- Left half of a cradle on a crawler's deck. It holds one end of a lift actuator and the pivot of a lift arm. 150 a year, used under water.
- Coordinates: x left of the centre, y aft of the drive axle, z above the floor.
- Deck pads: z 222, M5 threads at x 43, y -31 and 70.
- Actuator: its side is at x 25.5. It hangs on a sleeve of 8 diameter at y 88, z 251.
- Arm: turns about y -133, z 224; its bush ends at x 81.35. An M5 countersunk screw is the pivot's bolt.
- Accessories: M4 threads at z 249, y -48, -18 and 48.
- Load: the stalled actuator's 520 N, half of it on this rail, fore and aft between sleeve and pivot.

The actuator wants the rail close to the centre and the arm wants it far out, so it runs straight at x 26 to 36, then slants out to an ear at 81.5 to 91.5. That leaves 0.5 beside the actuator and 0.15 at the bush. Bending thick bar that sharply would put both bores out of line; I mill the rail from 6061 plate.

The offset sets the thickness. 260 N at 55.5 mm is 14.4 N m on the slant, which is 9.8 thick and 36 high: 25 MPa. Beside the front screw the web is down to 8.5 x 29 and sees about 41, still well within 6061-T6.

One foot 7 thick runs along the straight and reaches out over both pads, and the web is cut back to a 17 mm circle over each screw for its washer. The ear is rounded at 13 and countersunk outside. The foremost accessory hole starts on the slant, where a drill would wander, so a 6 mm spot face comes first.

The part in build123d (millimetres):

```python
"""Left rail."""

import math
from build123d import *

CLEAR = {2: 2.3, 2.5: 2.8, 3: 3.4, 4: 4.5, 5: 5.5, 6: 6.6, 8: 9}
SINK = 2.24  # ISO 10642 head over thread
CROSS_HEAD = {4: (9.4, 8.4), 5: (10.4, 9.3)}  # ISO 7046: the countersink's diameter and the head's
SLEEVE_D = 8
PAD_X, PAD_YS, PAD_Z = 43, (-31, 70), 222  # pads that carry the cradle
RAIL_X, RAIL_T, RAIL_TOP, RAIL_END, RAIL_KNEE, FOOT_X, FOOT_T = 26, 10, 258, 98, -38, 50, 7
EAR_X, EAR_KNEE, EAR_R = 81.5, -112, 13
RAIL_HOLES = [(y, 249) for y in (-48, -18, 48)]  # for accessories
RAIL_SPOT_D, RAIL_SPOT_X = 6, 43  # a spot face starts the drill for the first of them, on the slant
LIFT_PIVOT, LIFT_PIN = (-133, 224), (-120, 251)
EYE_Z = 131
LIFT_COLLAR_Z = -77
SUB = Mode.SUBTRACT
BASE = (Align.CENTER, Align.CENTER, Align.MIN)


def polar(r, angle, at=(0, 0)):
    return at[0] + r * math.cos(math.radians(angle)), at[1] + r * math.sin(math.radians(angle))


def facing(at, way, x_dir=None):
    """The place at a point whose z looks along way."""
    return Location(Plane(origin=at, x_dir=x_dir, z_dir=way))


def across(side, x, y, z):
    """A place x from the centre plane on that side, looking outward."""
    return facing((side * x, y, z), (side, 0, 0), (0, side, 0))


def up(z):
    return Pos(0, 0, z)


LIFTER = Pos(0, *LIFT_PIN) * Rot(90, 0, 0) * up(-EYE_Z)
LIFT_TRUNNION = (LIFTER * up(LIFT_COLLAR_Z)).position


def turned(*points):
    """Half a section through (radius, z), to be revolved about Z."""
    return Plane.XZ * Face(Wire.make_polygon([Vector(r, z) for r, z in points]))


def outline(*corners):
    """A polygon through (x, y), or (x, y, radius) where a corner is rounded."""
    with BuildSketch(mode=Mode.PRIVATE) as sketch:
        Polygon(*[c[:2] for c in corners], align=None)
        for x, y, r in (c for c in corners if len(c) > 2):
            fillet(sketch.vertices().sort_by_distance((x, y, 0))[0], r)
    face = sketch.face()
    return face if face.normal_at().Z > 0 else -face


def between(face, z0, z1, place=Location(), mode=Mode.ADD):
    """Extrudes a flat outline from z0 to z1 of a place."""
    return extrude(place * up(z0) * face, amount=z1 - z0, dir=Plane(place).z_dir, mode=mode)


def rod(d, z0, z1, mode=Mode.ADD):
    with Locations(up(z0)):
        Cylinder(d / 2, z1 - z0, align=BASE, mode=mode)


def drill(places, *points):
    add([place * Solid.revolve(turned(*points), 360, Axis.Z) for place in places], mode=SUB)


def hole(places, d, depth):
    drill(places, (0, 0), (d / 2, 0), (d / 2, -depth), (0, -depth))


def sunk(places, m, depth, cross=False):
    """A clearance hole, countersunk for ISO 10642, or for the cross-recessed ISO 7046."""
    d = CROSS_HEAD[m][0] if cross else SINK * m
    drill(places, (0, 0), (d / 2, 0), (CLEAR[m] / 2, (CLEAR[m] - d) / 2), (CLEAR[m] / 2, -depth), (0, -depth))


(py, pz), x1, ear = LIFT_PIVOT, RAIL_X + RAIL_T, EAR_X + RAIL_T
slant = (EAR_KNEE - RAIL_KNEE) / (EAR_X - RAIL_X)
with BuildSketch() as side:
    add(outline((RAIL_END, PAD_Z), (RAIL_END, RAIL_TOP), (-100, RAIL_TOP, 12), (-100, pz + EAR_R, 8.5), (py, pz + EAR_R), polar(EAR_R, -60, LIFT_PIVOT), (py + 22.5, PAD_Z, 8.5)))
    with Locations(LIFT_PIVOT):
        Circle(EAR_R)
with BuildPart() as rail:
    between(outline((RAIL_X, RAIL_END), (RAIL_X, RAIL_KNEE, 20), (EAR_X, EAR_KNEE, 10), (EAR_X, py - 20), (ear, py - 20), (ear, EAR_KNEE + 3, 20), (x1, RAIL_KNEE + 3, 10), (x1, RAIL_END)), 200, RAIL_TOP)
    with Locations([(PAD_X, y, 0) for y in PAD_YS]):
        rod(17, PAD_Z + FOOT_T, RAIL_TOP, SUB)  # way for the screws
    on_slant = lambda x: (x, RAIL_KNEE + 3 + slant * (x - x1))
    between(outline((x1 - 3, RAIL_END), (x1 - 3, RAIL_KNEE), on_slant(FOOT_X + 10), (*on_slant(FOOT_X), 10), (FOOT_X, RAIL_END, 5)), PAD_Z, PAD_Z + FOOT_T)
    between(side.face(), 0, 100, across(1, 0, 0, 0), Mode.INTERSECT)
    hole([Pos(PAD_X, y, PAD_Z + FOOT_T) for y in PAD_YS], CLEAR[5], FOOT_T)
    hole([across(1, x1, LIFT_TRUNNION.Y, LIFT_TRUNNION.Z)], SLEEVE_D + 0.1, RAIL_T)
    hole([across(1, FOOT_X + RAIL_T, *spot) for spot in RAIL_HOLES], 4, FOOT_X + RAIL_T)
    with Locations(across(1, RAIL_SPOT_X, *RAIL_HOLES[0])):
        rod(RAIL_SPOT_D, 0, RAIL_T, SUB)
    sunk([across(1, ear, py, pz)], 5, RAIL_T, cross=True)

result = rail.part
```
